Design the piece that ties together the top of the robot's fixed frame. Origin: the body's axis, at the level of the frame's top; y points to the rear.

It lies on a backbone, with M4 threads at (±31, 105) and (±45, 96) and 4 mm dowels at (±64, 92), and on two posts, with M4 threads at (±113, ±12). It also guides the upper end of the lift screw at (0, 97), in a ball bearing 19 mm across and 6 mm wide. That bearing must be free to slide as the frame warms.

The carriage rises through it, and needs a radius of 97 mm and y up to 64. Outside is a sheet cover with an inner radius of 120.5 mm and flats at x = ±118.

Two buffers with M5 studs hang under it at (±96, 52). If the lift overruns, each pushes up with about 950 N. 300 a year.

Between carriage and cover there is room for a narrow ring only. I cut it by laser from 8 mm 6061-T6 plate, then machine the bearing's seat and the dowel holes in one set-up, so that the screw stands true to the backbone.

The outline stays 0.2 mm inside the cover. The opening has a 101 mm radius, 4 mm clear of the carriage, and ends in a straight edge at y = 85. Behind that edge the plate stays solid for the bearing.

The seat is 19.01 mm across and 6.5 mm deep, so the bearing can slide by 0.5 mm. A 16 mm hole goes on through for the screw's end.

The buffers decide the thickness. One pushes between a post's screw and a backbone screw, about 110 mm apart, and bends the ring with 25 N m. Across the M5 hole, 14.3 mm of metal remains, at about 165 MPa. The alloy yields at 276 MPa.

The model, in CadQuery:

```python
"""Top ring."""

import cadquery as cq

SIDES = (-1, 1)


def both_sides(*points):
    return [(s * x, y) for s in SIDES for x, y in points]


def corners(x, y):
    return both_sides((x, -y), (x, y))


CLEAR = {2.5: 2.9, 3: 3.4, 4: 4.5, 5: 5.5, 6: 6.6}
COUNTERBORE = {2.5: 5, 3: 6, 4: 8, 5: 10, 6: 11}
SUNK = 0.4  # a cap head lies this far under the face
EDGE = 0.5
SLIP = 0.02
BASE_W = 250
LOWER_R = 122.5
LOWER_FLAT = 120
LOWER_T = 2
FLAT_BEND = 20
RING_T = 8
RING_IN = 101
RING_CHORD = 85
POST_T = 10
POST_X = LOWER_FLAT - LOWER_T - POST_T / 2
POST_BOLT = 12
SEAT_Y = 86
BACKBONE_TOP_BOLTS = both_sides((31, 105), (45, 96))
RING_DOWELS = both_sides((64, 92))
RING_BOLTS = BACKBONE_TOP_BOLTS + corners(POST_X, POST_BOLT)
BLOCK_H = 28
SCREW_Y = 97
TOP_BEARING_D = 19
TOP_BEARING_W = 6
TOP_SEAT, TOP_FLOAT = TOP_BEARING_D + SLIP / 2, 0.5  # H7: the outer ring slides as the frame warms
BUMPER_X = 96
CARRIAGE_T = 12
CARRIAGE_BACK = SEAT_Y - BLOCK_H
CARRIAGE_FRONT = CARRIAGE_BACK - CARRIAGE_T
LIFT_BUMPERS = both_sides((BUMPER_X, CARRIAGE_FRONT + CARRIAGE_T / 2))


def flatted(inset, height):
    """The lower cover's plan, so far inside its skin."""
    flats = cq.Workplane("XY").rect(2 * (LOWER_FLAT - inset), BASE_W).extrude(height)
    return (
        cq.Workplane("XY")
        .circle(LOWER_R - inset)
        .extrude(height)
        .intersect(flats)
        .edges("|Z")
        .fillet(FLAT_BEND - inset)
    )


# the carriage rises through it
beyond_chord = (
    cq.Workplane("XY")
    .center(0, RING_CHORD + BASE_W / 2)
    .rect(BASE_W, BASE_W)
    .extrude(RING_T)
)
opening = (
    cq.Workplane("XY")
    .circle(RING_IN)
    .extrude(RING_T)
    .cut(beyond_chord)
    .edges("|Z and >Y")
    .fillet(10)
)

bearing_seat = (
    cq.Workplane("XY")
    .center(0, SCREW_Y)
    .circle(TOP_SEAT / 2)
    .extrude(TOP_BEARING_W + TOP_FLOAT)
)
dowel_holes = (
    cq.Workplane("XY")
    .pushPoints(RING_DOWELS)
    .circle((4 + SLIP) / 2)
    .extrude(RING_T)
)

result = (
    flatted(LOWER_T + 0.2, RING_T)
    .cut(opening)
    .cut(bearing_seat)
    .cut(dowel_holes)
    # lead-ins of the seat and the dowel holes
    .faces("<Z")
    .edges("%CIRCLE")
    .filter(lambda e: e.IsClosed())
    .chamfer(EDGE)
    .faces(">Z")
    .workplane(origin=(0, 0, RING_T))
    .pushPoints([(0, SCREW_Y)])
    .hole(TOP_BEARING_D - 3)
    .pushPoints(RING_BOLTS)
    .cboreHole(CLEAR[4], COUNTERBORE[4], 4 + SUNK)
    .pushPoints(LIFT_BUMPERS)
    .hole(5)
)
```
